- Three jobs at the outer end of a cast epoxy plug: take the spanner, serve as a voltage test point when uncovered, and be earthed when covered.
- Datum: the plug's outer face, 56 mm across.
- Inside the epoxy, a live metal part ends 34.5 mm below the datum. At least 12 mm of epoxy must remain between the two.
- Outside, a conductive rubber cap pushes on. It has a round socket 25.5 mm wide and 12 mm deep, with a bead of 23 mm bore 1.5 to 2.5 mm above the datum. The cap must snap on, touch the metal firmly and pull off by hand.
- Torque: 35 N·m when the plug is screwed in or out.
- One per plug, 12,000 a year.

A hexagon can do the spanner's work outside and resist turning inside the epoxy, so one piece of 24 mm hexagon brass bar serves for both. It is sawn to length and turned.

- **Head:** stands 12 mm proud. Its corners measure 24/cos 30° = 27.7 mm and stretch the cap's 25.5 mm socket by 2.2 mm, which makes the earth contact.
- **Outer groove:** 20 mm across and 4 mm wide at the plug's face. The cap's 23 mm bead snaps in under the hexagon.
- **Buried part:** 8 mm of hexagon carries the torque. Below it a second 4 mm groove and a 23 mm round anchor keep the insert from being pulled out.
- **Inner end:** rounded at 5 mm to ease the field, and 18 mm deep, which leaves 16.5 mm of epoxy to the live part.

The model, in CadQuery:

```python
"""Hex insert."""

import math

import cadquery as cq

CHAMFER = 1
HEX_AF, HEX_PROUD, HEX_SUNK = 24, 12, 8
GROOVE_D, GROOVE_W, ANCHOR_D, ANCHOR_L, ANCHOR_R = 20, 4, 23, 10, 5

neck, end = -HEX_SUNK - GROOVE_W, -HEX_SUNK - ANCHOR_L

# z = 0 at the plug's foot; one groove takes the cap's bead, the other the epoxy
plug = (
    cq.Workplane("XY", origin=(0, 0, -HEX_SUNK))
    .polygon(6, HEX_AF / math.cos(math.pi / 6))
    .extrude(HEX_SUNK + HEX_PROUD)
)

edge = HEX_AF / 2 - CHAMFER / 2
corner_cutter = (
    cq.Workplane("XZ")
    .polyline([(edge, HEX_PROUD), (edge + HEX_PROUD, 0), (edge + HEX_PROUD, HEX_PROUD)])
    .close()
    .revolve(360, (0, 0, 0), (0, 1, 0))
)
groove = cq.Workplane("XY").circle(HEX_AF).circle(GROOVE_D / 2).extrude(GROOVE_W)

anchor = (
    cq.Workplane("XY", origin=(0, 0, end))
    .circle(ANCHOR_D / 2)
    .extrude(neck - end)
    .faces("<Z")
    .edges()
    .fillet(ANCHOR_R)
)
anchor_neck = cq.Workplane("XY", origin=(0, 0, neck)).circle(GROOVE_D / 2).extrude(GROOVE_W)

result = plug.cut(corner_cutter).cut(groove).union(anchor_neck).union(anchor)
```
